One shaft carries the driven feed wheel and the last gear of a filament extruder. Measure from its front end.

- Bearings 683 (3 x 7 x 3, inner ring 4.3 mm outside): 0 to 3 and 19.4 to 22.4.
- Feed wheel: bore 5.008 mm, 3.2 to 12.2. Its gripping teeth are at the front, centred on 4.3; they are hardened and must not be stretched by the fit.
- Gear: bore 5 mm, 16.2 to 19.2.

The wheel is pressed sideways with up to 62 N, and the filament pulls on it with 45 N. Torque between wheel and gear reaches 0.35 N m and reverses. Both are put on from the ends, and the bearings' journals must not bear that force. Build quantity is 5,000 a year.

Wheel and gear go on from opposite ends, so a collar stands between them: 7.5 mm across, from 12.2 to 16.2. It sets both positions and takes the pressing force in place of the journals.

The gear seat is 5.02 mm. The wheel's seat is the same, but only over the 3.5 mm next to the collar, with 0.012 mm of interference. In front of that the shaft is 4.98 mm, a slip fit, so the gripping teeth are not stretched.

The journals are 3.004 mm, a light press in the inner rings. Their shoulders start at 3.6 mm and touch only the inner rings. The front journal is the weakest section: about 67 N at 1.5 mm gives 100 N mm, or 38 MPa in bending.

C45 is therefore strong enough. The shaft is turned, and its fits are ground. Chamfers of 0.2 mm lead the bearings on.

CAD program (CadQuery, mm):

```python
"""Output shaft."""

import cadquery as cq

BEARING_ID = 3
BEARING_W = 3
JOURNAL_D = BEARING_ID + 0.004  # m5 in the inner rings
PRESS = 0.02
END_FLOAT = 0.2
FLOOR = -27.5
BOSS_TOP = -10.9
FILAMENT_Z = -26
OUTPUT_SHAFT_D = 5
SHOULDER_D = 4
LEAD = 0.2
GEAR_Z = -14.1
FEED_L = 9
BAND_W = 2.2
SHAFT_COLLAR_D, WHEEL_SEAT_L = 7.5, 3.5  # wheel and gear are pressed up to the collar; the gripping band lies over a slip fit
FEED_Z = FILAMENT_Z - BAND_W / 2
SHAFT_Z = FLOOR - BEARING_W + END_FLOAT
OUTPUT_SHAFT_L = BOSS_TOP + BEARING_W - SHAFT_Z


def turned(*profile):
    """A solid of revolution about Z through (diameter, z) points."""
    return (
        cq.Workplane("XZ")
        .polyline([(d / 2, z) for d, z in profile])
        .close()
        .revolve(360, (0, 0, 0), (0, 1, 0))
    )


def journal(d):
    """A shaft's end, up to its shoulder for the bearing's inner ring."""
    return [(BEARING_ID - 2 * LEAD, 0), (JOURNAL_D, LEAD), (JOURNAL_D, BEARING_W), (d - 2 * LEAD, BEARING_W), (d, BEARING_W + LEAD)]


WHEEL_STOP, GEAR_STOP, OUTPUT_SEAT = FEED_Z + FEED_L - SHAFT_Z, GEAR_Z - SHAFT_Z, OUTPUT_SHAFT_D + PRESS
WHEEL_END = journal(SHOULDER_D)[:-1] + [(OUTPUT_SHAFT_D - PRESS, BEARING_W + 0.7), (OUTPUT_SHAFT_D - PRESS, WHEEL_STOP - WHEEL_SEAT_L - LEAD),
                                        (OUTPUT_SEAT, WHEEL_STOP - WHEEL_SEAT_L), (OUTPUT_SEAT, WHEEL_STOP)]
GEAR_END = [(d, OUTPUT_SHAFT_L - z) for d, z in journal(SHOULDER_D)[:-1] + [(OUTPUT_SEAT, BEARING_W + 0.7)]] + [(OUTPUT_SEAT, GEAR_STOP)]

result = turned((0, 0), *WHEEL_END, (SHAFT_COLLAR_D, WHEEL_STOP), (SHAFT_COLLAR_D, GEAR_STOP), *GEAR_END[::-1], (0, OUTPUT_SHAFT_L))
```
